- Job: carry a magnetised rotor in two ball bearings and drive a pulley.
- Datum: output end.
- Pulley or coupling: 5 mm bore, set screw on a flat 4.5 mm across, over the first 15 mm at least.
- Bearings: 5 mm bore, 5 mm wide, occupying 25.75 to 30.75 mm and 75.75 to 80.75 mm. Each must be kept from moving inward along the shaft.
- Rotor: four steel cores with 7.5 mm bores, pressed on from both ends, with ring magnets between them, from 34.25 to 72.25 mm. Neighbouring cores have opposite poles across each magnet.
- The rotor runs 0.065 mm from the stator, which pulls it sideways if it bends.
- Motor's rear face: 84 mm.
- Loads: 28 N sideways at 4 mm, 0.7 N m.
- 100,000 a year, indoors.

Bending decides the thickness. A 5 mm shaft would bow five times as far as one of 7.5 mm, and the gap is only 0.065 mm. So the seat is 7.5 mm all the way between the bearings, and its ends serve as their shoulders.

Stainless steel 303 is non-magnetic. Ordinary steel would bridge the magnets' poles inside the cores.

The shaft is turned from bar, then ground between 60° centre holes, so journals and core seat share one axis. Undercuts 1 mm wide and 0.1 mm deep let the wheel run out at the shoulders. The front one is the weakest section: 659 N mm on 4.8 mm gives 61 MPa in bending, 82 MPa with the torque.

Cones of 15° start the cores on their seat, which is drawn 0.013 mm over their bore. The flat is milled 0.5 mm deep and 17.5 mm long. At 83 mm the shaft ends 1 mm inside the rear face.

CAD program (CadQuery, mm):

```python
"""Shaft. The output end is at z = 0, the flat toward +y."""

from math import radians, tan
import cadquery as cq

FRONT_LENGTH = 8
STACK_LENGTH = 42.5
STACK_END = FRONT_LENGTH + STACK_LENGTH
SHAFT_D, SHAFT_OUT, SHAFT_CHAMFER = 5, 24, 0.4
SHAFT_LENGTH, CENTRE_D, CENTRE_ANGLE = 83, 1.6, 60
CENTRE_DEPTH = CENTRE_D / 2 / tan(radians(CENTRE_ANGLE / 2))
UNDERCUT_WIDTH, UNDERCUT_DEPTH, UNDERCUT_R = 1, 0.1, 0.2  # DIN 509 E
RAMP_ANGLE, SEAT_RAMP = 15, 0.75  # the cones that start the cores on their seat
FLAT_LENGTH = 17.5
FLAT_DEPTH = 0.5
CORE_LENGTH, CORE_BORE, CORE_TIGHT = 8.5, 7.5, 0.013  # a light press fit, H6/n5
CORE_SEAT_D = CORE_BORE + CORE_TIGHT  # the shaft is this thick from bearing to bearing, against the magnets' side pull
SEAT_OVERHANG = 3.5  # from the outer cores to the bearings' shoulders
MAGNET_THICK = 2
SECTION_LENGTH = 2 * CORE_LENGTH + MAGNET_THICK
ROTOR_INSET = STACK_LENGTH / 2 - SECTION_LENGTH
ROTOR_START, ROTOR_END = FRONT_LENGTH + ROTOR_INSET, STACK_END - ROTOR_INSET
SEAT_START, SEAT_END = SHAFT_OUT + ROTOR_START - SEAT_OVERHANG, SHAFT_OUT + ROTOR_END + SEAT_OVERHANG


def journal_profile(length, stock=0):
    """Radius and distance from the shaft's end: chamfer, journal, undercut, shoulder and the seat's lead-in."""
    r, seat, slope = SHAFT_D / 2, CORE_SEAT_D / 2, tan(radians(RAMP_ANGLE))
    neck, ramp = r - UNDERCUT_DEPTH, length - UNDERCUT_WIDTH
    return [(r - SHAFT_CHAMFER, 0), (r + stock, SHAFT_CHAMFER + stock), (r + stock, ramp - stock / slope),
            (neck, ramp + UNDERCUT_DEPTH / slope), (neck, length), (seat - SEAT_RAMP * slope, length), (seat, length + SEAT_RAMP)]


centre = [(0, CENTRE_DEPTH), (CENTRE_D / 2, 0)]
front, rear = centre + journal_profile(SEAT_START), centre + journal_profile(SHAFT_LENGTH - SEAT_END)
shaft = (
    cq.Workplane("XZ")
    .polyline(front + [(r, SHAFT_LENGTH - z) for r, z in reversed(rear)])
    .close()
    .revolve(360, (0, 0, 0), (0, 1, 0))
)

# the undercuts' inner corners, at the foot of each shoulder
shaft = (
    shaft.edges()
    .filter(lambda e: e.geomType() == "CIRCLE" and e.radius() < SHAFT_D / 2 - UNDERCUT_DEPTH / 2
            and SEAT_START - 0.01 < e.Center().z < SEAT_END + 0.01)
    .fillet(UNDERCUT_R)
)

flat = (
    cq.Workplane("XY")
    .box(SHAFT_D, SHAFT_D, FLAT_LENGTH, centered=(True, False, False))
    .translate((0, SHAFT_D / 2 - FLAT_DEPTH, 0))
)

result = shaft.cut(flat)
```
